Eight motor speed controllers stand side by side in the electronics housing of an underwater vehicle. They need a holder on the equipment tray.

1. Each controller is 5 mm thick, 32 mm long and 17 mm high, and weighs 9 g. It has leads at one end and plug sockets at the other; both ends stay free.
2. They are held with double-sided tape and must come out upward, one at a time.
3. The tray is 80 mm wide and flat. It has two 3.4 mm holes on its centreline, 8 mm either side of the holder's middle, for M3 button-head screws from above.
4. The housing's wall leaves 28 mm of height at the tray's edges.
5. Controllers get warm, at 11 A each and 24 A at full throttle; air should reach them.
6. Dry, with knocks during launching. 40 a year.

Eight controllers lying flat would not fit side by side on an 80 mm tray, so they stand on edge. One block with eight open slots holds them. At 40 a year with thin walls, it is printed in PA12 powder, which also insulates.

Slots are 5.6 mm wide, which leaves 0.6 mm for the tape. They repeat every 7.5 mm, four on each side, with 1.9 mm walls between.

A 16 mm channel in the middle seats the two screws, so they can be tightened with all controllers in place.

The block is 26 mm long, so each controller sticks out 3 mm at both ends and its leads and sockets stay free. It is 14 mm high, of which the floor takes 3.5 mm. That grips the lower 10.5 mm of each controller and leaves the upper 6.5 mm in the air, for cooling. Fingers do not fit into the 2.5 mm between neighbours: once unplugged, a controller is drawn up with a wire hook under its ends, which stand 3.5 mm clear of the tray. Their tops reach 20.5 mm above the tray, well under the 28 mm at its edges.

The part in build123d (millimetres):

```python
"""Controller rack."""

from build123d import *

SIDES = (-1, 1)
CLEAR = {2: 2.4, 2.5: 2.9, 3: 3.4, 4: 4.5, 5: 5.5, 8: 8.5, 10: 10.2}  # clearance holes
TRAY_W = 80
ESC = (5, 32, 17)
RACK_FLOOR = 3.5
RACK_H = 14
RACK_L = 26
RACK_SCREW_Y = 8
ESC_X = [s * x for s in SIDES for x in (12.5, 20, 27.5, 35)]
UP = (Align.CENTER, Align.CENTER, Align.MIN)

with BuildPart() as rack:
    Box(TRAY_W, RACK_L, RACK_H, align=UP)
    with Locations(*[(x, 0, RACK_FLOOR) for x in ESC_X]):
        Box(ESC[0] + 0.6, RACK_L, RACK_H, align=UP, mode=Mode.SUBTRACT)
    with Locations((0, 0, RACK_FLOOR)):  # seat of the screws
        Box(16, RACK_L, RACK_H, align=UP, mode=Mode.SUBTRACT)
    with GridLocations(0, 2 * RACK_SCREW_Y, 1, 2):
        Hole(CLEAR[3] / 2)

result = rack.part
```
